Two joints of a robot arm have a servo behind a reducer, on one axis, and the bolt patterns don't match. One part should serve both joints: 240 a year.

Datum: the reducer's rear face. It has a centring recess 60 mm in diameter and 3 deep, and four M4 threads 10 deep on an 80 mm circle. The motor has a 70 mm pilot 2.5 high and four M5 screws, 16 long through an 8 mm flange, on a 90 mm circle. Its keyed shaft, up to 14 in diameter and 26 long, must enter the reducer's input by at least 12; that input starts 0.5 inside the datum.

Your part is fitted before the motor, through a 116 mm opening. The motor weighs up to 2.9 kg and gives about 6 N m at peak. Both bores must be in line. Dry inside.

In line means that both centring diameters should be true to each other. They lie on opposite faces, so turning does that only if the second clamping is true to the first: spigot, bore and outside are cut in one clamping, then soft jaws, bored in place, hold the outside while the recess is cut. I use 6061-T6, which is light on a moving arm and strong enough: 6 N m on the 80 mm circle is 6 / 0.04 / 4 = 38 N a screw.

The shaft limits the thickness. At 12 mm, 26 - 12 - 0.5 = 13.5 mm of it enters the input, and the M5 screws get 8 mm of thread. On one face is a 70 mm recess 3 deep for the motor; on the other, a spigot of 59.96 stands out 2.5.

The M4 screws go in first, so their heads must be sunk under the motor's flange. Their counterbores are 7.5 wide and 4.5 deep, close to the 7 mm heads, because only 1.25 mm is left between them and the 70 mm recess, and 0.75 mm at its chamfered mouth. The M5 threads lie between them, turned by 45°.

The outside is 106, 5 mm a side inside the opening, and a 34 mm bore clears the shaft.

The part in FreeCAD (millimetres):

```python
"""Motor adapter. The motor's flange lies at z = 0; the reducer's rear face, the datum, is at z = 12, and the spigot points up into it."""

import math
import FreeCAD as App
import Part
from FreeCAD import Vector

UP = Vector(0, 0, 1)
CLEAR = {3: 3.4, 4: 4.5, 5: 5.5, 6: 6.6, 8: 9, 10: 11, 12: 13.5, 16: 18}
LEAD_IN = 0.5
ADAPTER_D, ADAPTER_T, ADAPTER_PILOT, ADAPTER_PCD = 106, 12, 60, 80
MAIN_SERVO_PILOT, MAIN_SERVO_PCD = 70, 90


def ring(pcd, count, start=0):
    """Points on a bolt circle."""
    turns = [math.radians(start + 360 * k / count) for k in range(count)]
    return [Vector(pcd / 2 * math.cos(t), pcd / 2 * math.sin(t), 0) for t in turns]


def turned(profile):
    """Revolves corners (radius, z) about z."""
    points = [Vector(r, 0, z) for r, z in profile]
    face = Part.Face(Part.makePolygon(points + points[:1]))
    return face.revolve(Vector(0, 0, 0), UP, 360)


def holes(patterns):
    return [Part.makeCylinder(d / 2, depth, p, UP) for d, depth, points in patterns.values() for p in points]


ADAPTER_PROFILE = [(17, 3), (MAIN_SERVO_PILOT / 2, 3), (MAIN_SERVO_PILOT / 2, LEAD_IN), (MAIN_SERVO_PILOT / 2 + LEAD_IN, 0), (ADAPTER_D / 2, 0), (ADAPTER_D / 2, ADAPTER_T),
                   (ADAPTER_PILOT / 2 - 0.02, ADAPTER_T), (ADAPTER_PILOT / 2 - 0.02, ADAPTER_T + 2), (ADAPTER_PILOT / 2 - LEAD_IN, ADAPTER_T + 2.5), (17, ADAPTER_T + 2.5)]
# diameter, depth, points
ADAPTER_HOLES = {
    "reducer screws": (CLEAR[4], ADAPTER_T, ring(ADAPTER_PCD, 4)),
    "screw heads": (7.5, 4.5, ring(ADAPTER_PCD, 4)),
    "motor screws": (5, ADAPTER_T, ring(MAIN_SERVO_PCD, 4, 45)),
}


def make_motor_adapter():
    adapter = turned(ADAPTER_PROFILE)
    for hole in holes(ADAPTER_HOLES):
        adapter = adapter.cut(hole)
    return adapter.removeSplitter()


result = make_motor_adapter()
Part.show(result)
```
